This is one of two upright walls of a toy car that children build without glue; it carries the axles, the solar roof and 2 mm thick cross plates, and 40,000 are needed a year. From mid-length (x, tail positive) and the ground (z), in mm: 2 mm axles at x -42 and 38, z 15; floor underside at z 18, tabs 15.5 long at x -20 and 16.1, and 6 long at 53.5; bonnet ears 8.5 wide at (-10.9, 37.9), rising 10° rearward; deck tabs 9.5 wide at (53.2, 34.4), falling 40°. Bumpers slide on endwise, undersides at z 24.2 and 21, their slots ending at x -59 and 63; the apron's tab at x -63.7 runs from z 19.5 up to the bumper; the panel, 47 x 2.5 with 1.2 upper edge radii, sits at (12, 48.6), rising 2°; each rear bearing takes 17 N.

Everything meets this wall at a slot, a notch or a hole, so a flat laser-cut plate of 2 mm plywood does the whole job. Its two faces are alike, so one drawing serves both sides of the car.

Slots are 1.92 mm wide and pinch the 2 mm sheet. Their bulged ends bite 0.1 mm on each tab's length, which holds even when the sheet runs thin. The apron's slot is open at the top, and the bumper shuts it.

The axles run in plain 2.3 mm holes; 17 N on 2 x 2 mm is about 4 MPa. The sill lies at 12.5 mm, which would leave only 1.35 mm of wood under a hole. A lug of 6 mm radius round each bearing makes that 4.85 mm.

Two horns hook over the panel at 45° and pinch its rounded edges. The two 12.5 mm windows leave 2 mm of wood under the roof at the thinnest place.

The model, in FreeCAD:

```python
"""Side plate, drawn lying flat: X is the car's x, Y is the height z above the ground, and the thickness runs along Z."""

import math
import FreeCAD as App
import Part
from FreeCAD import Vector

LENGTH = 145
PLY = 2
PINCH = 0.08  # slots are this much narrower than the sheet, set on a test comb from each batch; the wood holds without glue
SLOT = PLY - PINCH
SLOT_RELIEF = 0.35  # the corners of a closed slot run on past its bulged ends
BITE = 0.1  # of those ends on the tab's length; the beam cuts both, so this grip holds on a thin sheet too
FLARE, FLARE_L = 0.3, 0.6  # lead-in at the mouths of the cross laps
SILL_Z = 12.5
NOSE_X, NOSE_R = -68, 5
TAIL_X, TAIL_R = 65.5, 4
WING_FOOT_X, WING_RISE = -62.5, 92  # the wing's edge leaves the bumper at that angle
WING_POINTS = [(-59.2, 33.6), (-45, 42), (-13, 52)]  # tangent arcs; one more ends at the front horn's tip
FRONT_HORN_H, REAR_HORN_H, HORN_R = 3.8, 2.9, 0.4  # both horns hook over the panel at 45 degrees, up to that height above its seat
REAR_HORN_BACK = [(37.2, 52.6), (40.2, 49.1)]
SHOULDER_ARC = [(47.6, 46.5), (50.8, 40.2)]
BOOT_THROUGH = (61.3, 34.2)
WINDOW, WINDOW_BITE_R = 12.5, 2.2
WINDOW_X, WINDOW_Z, WINDOW_PITCH = 16.1, 40.1, 14.5
LUG_R, LUG_BLEND = 6, 2  # behind each wheel the sill runs round the axle's bearing
REAR_X, WHEELBASE = 38, 80
FRONT_X = REAR_X - WHEELBASE
TYRE_R = 15
AXLE_Z = TYRE_R
AXLE_D = 2
AXLE_PLAY = 0.3  # in the plain dry bearings of the side plates
FLOOR_Z = 18  # underside
FLOOR_TABS = [(-20, 15.5), (16.1, 15.5)]  # (x, length)
FLOOR_TABS += [(53.5, 6)]  # behind the rear wheel
BONNET_AT, BONNET_SLOPE = (-10.9, 37.9), 10  # middle of the ears
EAR_W = 8.5
FRONT_BUMPER_Z = 24.2
FRONT_BUMPER_DEPTH = 16
REAR_BUMPER_Z = 21
REAR_BUMPER_DEPTH = 12
BUMPER_LAP = 2.5  # depth of the slots that tie the side plates together
FRONT_BUMPER_X = -LENGTH / 2 + FRONT_BUMPER_DEPTH
REAR_BUMPER_X = LENGTH / 2 - REAR_BUMPER_DEPTH
APRON_X, APRON_TAB_Z = -63.7, 19.5  # its tabs reach from there up to the bumper
DECK_AT, DECK_SLOPE = (53.2, 34.4), -40  # middle of the tabs
DECK_TAB = 9.5
ROOF_AT, ROOF_SLOPE = (12, 48.6), 2  # middle of its seat
PANEL_L = 47
PANEL_T = 2.5
PANEL_EDGE_R = 1.2
PANEL_PLAY = 0.4  # lengthwise in its recess
HORN_KNEE = PANEL_T - PANEL_EDGE_R + (PANEL_EDGE_R - PINCH / 2) * math.sqrt(2) - PANEL_EDGE_R - PANEL_PLAY / 2  # so the horns pinch its round edges


def polyline(*points):
    return Part.makePolygon([Vector(*p) for p in points]).Edges


def arc(start, through, end):
    return Part.Arc(Vector(*start), Vector(*through), Vector(*end)).toShape()


def tangent_arc(start, end, heading):
    """The arc that leaves start along heading, and its heading at the end."""
    start, end = Vector(*start), Vector(*end)
    chord = end - start
    along = chord / chord.Length
    cosine = heading.dot(along)
    through = start + (heading + along) * (chord.Length / 2 / (1 + cosine))
    return arc(start, through, end), along * (2 * cosine) - heading


def sheet(edges):
    """The closed outline, as thick as the ply."""
    return Part.Face(Part.Wire(edges)).extrude(Vector(0, 0, PLY))


def upright_edges(shape, points):
    """The edges through the thickness at these points of the outline."""
    middles = [Vector(p[0], p[1], PLY / 2) for p in points]
    return [e for e in shape.Edges if any(e.CenterOfMass.distanceToPoint(m) < 0.01 for m in middles)]


def sloped(at, slope):
    """The frame of a cross plate: its middle at (x, z), rising toward the tail by slope."""
    return App.Placement(Vector(*at), App.Rotation(Vector(0, 0, 1), slope))


def roof_point(along, above):
    """(x, z) of a point in the panel's section."""
    point = sloped(ROOF_AT, ROOF_SLOPE).multVec(Vector(along, above, 0))
    return point.x, point.y


def horn(end, height):
    """From the panel's seat up to the tip of the horn at that end."""
    seat = (PANEL_L + PANEL_PLAY) / 2
    return [roof_point(end * seat, 0), roof_point(end * seat, HORN_KNEE), roof_point(end * (seat - height + HORN_KNEE), height)]


def tab_slot(length):
    """A closed slot for a tab. It pinches the sheet, and its bulged ends bite on the tab's length."""
    end, corner, half = (length - BITE) / 2, length / 2 + SLOT_RELIEF, SLOT / 2
    edges = []
    for s in (1, -1):
        edges += polyline((-s * corner, -s * half), (s * corner, -s * half))
        edges.append(arc((s * corner, -s * half), (s * end, 0), (s * corner, s * half)))
    return sheet(edges)


def window():
    """A square window with a round bite in each corner."""
    half, bite = WINDOW / 2, WINDOW_BITE_R
    diagonal = half - bite / math.sqrt(2)
    edges = []
    for angle in (0, 90, 180, 270):
        turn = App.Rotation(Vector(0, 0, 1), angle)
        start, end, through, after = [turn.multVec(Vector(*p)) for p in (
            (bite - half, -half), (half - bite, -half), (diagonal, -diagonal), (half, bite - half))]
        edges += polyline(start, end)
        edges.append(arc(end, through, after))
    return sheet(edges)


front_notch, rear_notch = FRONT_BUMPER_X - BUMPER_LAP, REAR_BUMPER_X + BUMPER_LAP
front_low, rear_low = FRONT_BUMPER_Z + PINCH / 2, REAR_BUMPER_Z + PINCH / 2
front_top, rear_top = front_low + SLOT, rear_low + SLOT
front_horn, rear_horn = horn(-1, FRONT_HORN_H), horn(1, REAR_HORN_H)

at, tail = (WING_FOOT_X, front_top + FLARE), (TAIL_X, rear_top + FLARE)
outline = polyline(tail, (TAIL_X - FLARE_L, rear_top), (rear_notch, rear_top), (rear_notch, rear_low), (TAIL_X - FLARE_L, rear_low),
                   (TAIL_X, rear_low - FLARE), (TAIL_X, SILL_Z), (NOSE_X, SILL_Z), (NOSE_X, front_low),
                   (front_notch, front_low), (front_notch, front_top), (WING_FOOT_X + FLARE_L, front_top), at)
heading = App.Rotation(Vector(0, 0, 1), WING_RISE).multVec(Vector(1, 0, 0))
for to in (*WING_POINTS, front_horn[-1]):
    edge, heading = tangent_arc(at, to, heading)
    outline.append(edge)
    at = to
outline += polyline(*reversed(front_horn), *rear_horn)
outline.append(arc(rear_horn[-1], *REAR_HORN_BACK))
outline.append(arc(REAR_HORN_BACK[-1], *SHOULDER_ARC))
outline.append(arc(SHOULDER_ARC[-1], BOOT_THROUGH, tail))
plate = sheet(outline)

plate = plate.makeFillet(NOSE_R, upright_edges(plate, [(NOSE_X, SILL_Z)]))
plate = plate.makeFillet(TAIL_R, upright_edges(plate, [(TAIL_X, SILL_Z)]))
plate = plate.makeFillet(HORN_R, upright_edges(plate, [front_horn[-1], rear_horn[-1]]))

lugs = [Part.makeCylinder(LUG_R, PLY, Vector(x, AXLE_Z, 0)) for x in (FRONT_X, REAR_X)]
plate = plate.fuse(lugs).removeSplitter()
reach = math.sqrt(LUG_R**2 - (AXLE_Z - SILL_Z)**2)  # from the axle to where its lug meets the sill
plate = plate.makeFillet(LUG_BLEND, upright_edges(plate, [(x + s * reach, SILL_Z) for x in (FRONT_X, REAR_X) for s in (-1, 1)]))

openings = [window().translated(Vector(WINDOW_X + s * WINDOW_PITCH / 2, WINDOW_Z, 0)) for s in (-1, 1)]
slots = [((x, FLOOR_Z + PLY / 2), length, 0) for x, length in FLOOR_TABS]
slots += [(BONNET_AT, EAR_W, BONNET_SLOPE), (DECK_AT, DECK_TAB, DECK_SLOPE)]
for middle, length, slope in slots:
    openings.append(tab_slot(length).transformed(sloped(middle, slope).toMatrix()))
# open at the top, where the bumper shuts it
openings.append(Part.makeBox(SLOT, front_low + SLOT / 2 - APRON_TAB_Z, PLY, Vector(APRON_X - SLOT / 2, APRON_TAB_Z, 0)))
openings += [Part.makeCylinder((AXLE_D + AXLE_PLAY) / 2, PLY, Vector(x, AXLE_Z, 0)) for x in (FRONT_X, REAR_X)]

result = plate.cut(openings)
Part.show(result)
```
